Four of these per drone (12,000 a year) carry the battery and payload cradle from two rails under the deck, by way of rubber mounts. Take the rail's axis as datum, with x outward and y up.

- The rail is 12 mm round, and the piece must grip it.
- A 12 mm cross tube comes from the inner side at the same height and ends 11.5 mm from the datum. It is glued in and joins this piece to its opposite number.
- The mount plate screws on from below at y -87, with two M2.5 screws at x 20 and 28.
- On the way down the piece passes a window in another plate, 18 mm along x and 14 mm along the rail, centred on x 24.5 at y -74. That plate moves slightly on its rubber.
- The deck is at y 10.
- In a hard landing the mounts press down with 60 N at x 40.5.

The load hangs 40.5 mm outboard of the rail, so it tries to turn the piece round the rail with 60 × 40.5 = 2.4 N m. The cross tube resists that, so its socket is 15.5 mm deep. The rail's ring is slit and pinched by an M2.5 screw.

Ring, socket, panel and foot in one piece, 12,000 times a year, is a moulding in PA6-GF30. The panel is 10 mm thick at its rims but only a 2.5 mm web between them, which keeps it light and free of sinks. Below, two struts run together in a V to a stem 15 mm wide. The stem leaves 1 to 2 mm all round in the plate's window.

The foot is 5.4 mm thick. The mounts sit 16.5 mm outboard of the stem and bend it with 1.0 N m, about 5 MPa. Both 12 mm bores are reamed after moulding, and the screw holes are drilled in the same jig.

CAD program (FreeCAD, mm):

```python
"""Hanger."""

import math
import FreeCAD as App
import Part
from FreeCAD import Vector

DRAFT = 1  # mouldings, degrees
SEAT_DRAFT = 0.6  # moulded faces that guide or bear
SLIT = 1.2  # of the pinch clamps
PILOT_25 = 2
CLEAR_25 = 2.7
DECK = 413  # floor to the underside of the deck
RAIL_D = 12
RAIL_DROP = 10
RING_D, PINCH_OUT, PINCH_HEAD, PINCH_TAIL = 17.4, 4.2, 4.4, 5.8
TOP_RAIL_Z = DECK - RAIL_DROP
LOW_RAIL_Z = DECK - 95
CLAMP_L = 9
CLAMP_WING = 5.4
TEE_L = 17
TEE_FLOOR = 11.5
TEE_RECESS = 9
TEE_MOUTH = 27
HANGER_T, HANGER_WEB, HANGER_W, HANGER_PANEL, HANGER_VEE, STEM_X, STEM_W = 10, 2.5, 46, 44, 70, 24, 15
MOUNT_H = 12
TRAY_Z = LOW_RAIL_Z + RAIL_DROP
STEM_Z = TRAY_Z - MOUNT_H
X, Y, Z = Vector(1, 0, 0), Vector(0, 1, 0), Vector(0, 0, 1)
SIDES = (1, -1)


def tan(degrees):
    return math.tan(math.radians(degrees))


def rounded(points, r, offset=0, z=0):
    """A counterclockwise polygon with rounded corners, offset outward, at height z."""
    points = [Vector(x, y, z) for x, y in points]
    corners = []
    for i, p in enumerate(points):
        u = (p - points[i - 1]).normalize()
        v = (points[(i + 1) % len(points)] - p).normalize()
        turn = math.atan2(u.cross(v).z, u.dot(v))
        side = 1 if turn > 0 else -1
        t = r * math.tan(abs(turn) / 2)
        out_u, out_v = u.cross(Z), v.cross(Z)
        out = (out_u + out_v).normalize()
        middle = p - out * (side * r * (1 / math.cos(turn / 2) - 1))
        corners.append((p - u * t + out_u * offset, middle + out * offset, p + v * t + out_v * offset))
    edges = []
    for i, (a, middle, b) in enumerate(corners):
        edges.append(Part.Arc(a, middle, b).toShape())
        edges.append(Part.makeLine(b, corners[(i + 1) % len(corners)][0]))
    return Part.Wire(edges)


def slot(x, y, length, width, offset=0, z=0):
    """An upright slot, offset outward, at height z."""
    r, h = width / 2 + offset, (length - width) / 2
    a, b = Vector(x + r, y + h, z), Vector(x - r, y + h, z)
    c, d = Vector(x - r, y - h, z), Vector(x + r, y - h, z)
    return Part.Wire([
        Part.Arc(a, Vector(x, y + h + r, z), b).toShape(),
        Part.makeLine(b, c),
        Part.Arc(c, Vector(x, y - h - r, z), d).toShape(),
        Part.makeLine(d, a),
    ])


def both_ways(profile, amount, taper):
    """A drafted prism to both sides of the XY plane; profile(offset, z) draws its sections."""
    inset = amount * tan(taper)
    return Part.makeLoft([profile(-inset, -amount), profile(0, 0), profile(-inset, amount)], True, True)


def block(xs, ys, zs):
    return Part.makeBox(*(max(v) - min(v) for v in (xs, ys, zs)), Vector(min(xs), min(ys), min(zs)))


def drill(part, holes):
    for at, along, d, depth, mouth in holes:
        r, edge = d / 2, max(mouth, d) / 2
        points = [(0, -0.5), (edge, -0.5), *([(edge, 0), (r, edge - r)] if mouth else []), (r, depth), (0, depth + r / tan(59)), (0, -0.5)]
        outline = Part.Face(Part.makePolygon([Vector(x, 0, z) for x, z in points]))
        tool = outline.revolve(Vector(0, 0, 0), Z, 360)
        tool.Placement = App.Placement(at, App.Rotation(X, Y, along, "ZXY"))
        part = part.cut(tool)
    return part


def ring(d, length, draft=DRAFT):
    half = Part.makeCone(d / 2, d / 2 - length / 2 * tan(draft), length / 2)
    return half.fuse(half.rotated(Vector(0, 0, 0), X, 180)).removeSplitter()


def pinch(part, bore, length):
    """The slit lug of a clamp, toward +x."""
    x = bore / 2 + PINCH_OUT - 1
    lug = [(x - 5, -PINCH_TAIL), (x + 5, -PINCH_TAIL), (x + 5, PINCH_HEAD), (x - 5, PINCH_HEAD)]
    part = part.fuse(both_ways(lambda offset, z: rounded(lug, 1.5, offset, z), min(length, CLAMP_L) / 2, SEAT_DRAFT)).removeSplitter()
    return part.cut(slit(bore / 2 + 2 * PINCH_OUT + 1, length))


def slit(reach, length):
    h = length / 2 + 1
    near, far = SLIT / 2, SLIT / 2 + h * tan(SEAT_DRAFT)
    points = [(-far, -h), (far, -h), (near, 0), (far, h), (-far, h), (-near, 0), (-far, -h)]
    gap = Part.Face(Part.makePolygon([Vector(2, y, z) for y, z in points]))
    return gap.extrude(X * (reach - 2))


def pinch_holes(bore):
    """The screw comes from the lug's left side."""
    at = Vector(bore / 2 + PINCH_OUT, PINCH_HEAD, 0)
    return [(at, -Y, CLEAR_25, PINCH_HEAD - SLIT / 2, 0), (at, -Y, PILOT_25, PINCH_HEAD + PINCH_TAIL + 1, 0)]


def ring_bore(d, length):
    return (Vector(0, 0, length / 2), -Z, d, length + 1, d + 0.8)


STEM_Y = STEM_Z - TOP_RAIL_Z
STEM_SCREWS = [STEM_X + s * 4 for s in SIDES]
# at, along, diameter, depth, mouth
HANGER_HOLES = [ring_bore(RAIL_D, TEE_L), (Vector(-TEE_MOUTH, 0, 0), X, RAIL_D, TEE_MOUTH - TEE_FLOOR, RAIL_D + 0.8), *pinch_holes(RAIL_D),
                *[(Vector(x, STEM_Y, 0), Y, PILOT_25, 7.5, 0) for x in STEM_SCREWS]]


def hanger_moulding():
    left, right, top, rim = STEM_X - HANGER_W / 2 - 4, STEM_X + HANGER_W / 2, -3, 2.6
    outline = [(left, top), (left, -HANGER_PANEL), (STEM_X - STEM_W / 2, -HANGER_VEE), (STEM_X - STEM_W / 2, STEM_Y - 3), (STEM_X + STEM_W / 2, STEM_Y - 3),
               (STEM_X + STEM_W / 2, -HANGER_VEE), (right, -HANGER_PANEL), (right, top - 6), (18, top - 6), (12, top)]
    hanger = both_ways(lambda offset, z: rounded(outline, 2, offset, z), HANGER_T / 2, DRAFT)
    panels = [  # between the rim, the rib and the foot
        [(left + rim, top - rim), (left + rim, -HANGER_PANEL + rim / 2), (right - rim, -HANGER_PANEL + rim / 2), (right - rim, top - 6 - rim), (17, top - 6 - rim), (11, top - rim)],
        [(left + rim + 2, -HANGER_PANEL - rim / 2), (STEM_X - STEM_W / 2 + rim, -HANGER_VEE + 1), (STEM_X - STEM_W / 2 + rim, STEM_Y + 11), (STEM_X + STEM_W / 2 - rim, STEM_Y + 11),
         (STEM_X + STEM_W / 2 - rim, -HANGER_VEE + 1), (right - rim - 1.5, -HANGER_PANEL - rim / 2)],
    ]
    hanger = hanger.cut(block((0, right), (STEM_Y - 5, STEM_Y), (-10, 10)))
    # between the struts of the V
    window = [(left + 10, -HANGER_PANEL - 3), (STEM_X - 0.3, -HANGER_VEE + 2), (right - 9, -HANGER_PANEL - 3)]
    openings = [
        both_ways(lambda offset, z: rounded(window, 2, offset, z), HANGER_T, -DRAFT),
        both_ways(lambda offset, z: slot(STEM_X, -26, 13, 5, offset, z), HANGER_T, -DRAFT),
        # under the pinch screw's tip
        ring(2 * 1.9, 2 * HANGER_T, -DRAFT).translated(Vector(RAIL_D / 2 + PINCH_OUT + 0.4, top - rim - 2.6, 0)),
    ]
    for s in SIDES:
        z, depth = s * HANGER_WEB / 2, HANGER_T / 2
        for panel in panels:
            hanger = hanger.cut(Part.makeLoft([rounded(panel, 1, 0, z), rounded(panel, 1, depth * tan(DRAFT), z + s * depth)], True, True))
        hanger = hanger.cut(block((0, right), (STEM_Y - 1, STEM_Y + 9), (s * CLAMP_WING / 2, s * HANGER_T)))  # the foot is thinner
    for opening in openings:
        hanger = hanger.cut(opening)
    hanger = hanger.fuse(ring(RING_D, TEE_L)).removeSplitter()
    hanger = hanger.fuse(Part.makeCylinder((RING_D - 1) / 2, TEE_MOUTH - 2, -X * 2, -X)).removeSplitter()
    length = TEE_FLOOR + 1 - (RAIL_D / 2 + 1.5)
    hanger = hanger.cut(Part.makeCone(TEE_RECESS / 2, TEE_RECESS / 2 - length * tan(DRAFT), length, -X * (TEE_FLOOR + 1), X))
    return pinch(hanger, RAIL_D, TEE_L)


blank = hanger_moulding()
holes = HANGER_HOLES

result = drill(blank, holes).removeSplitter()
Part.show(result)
```
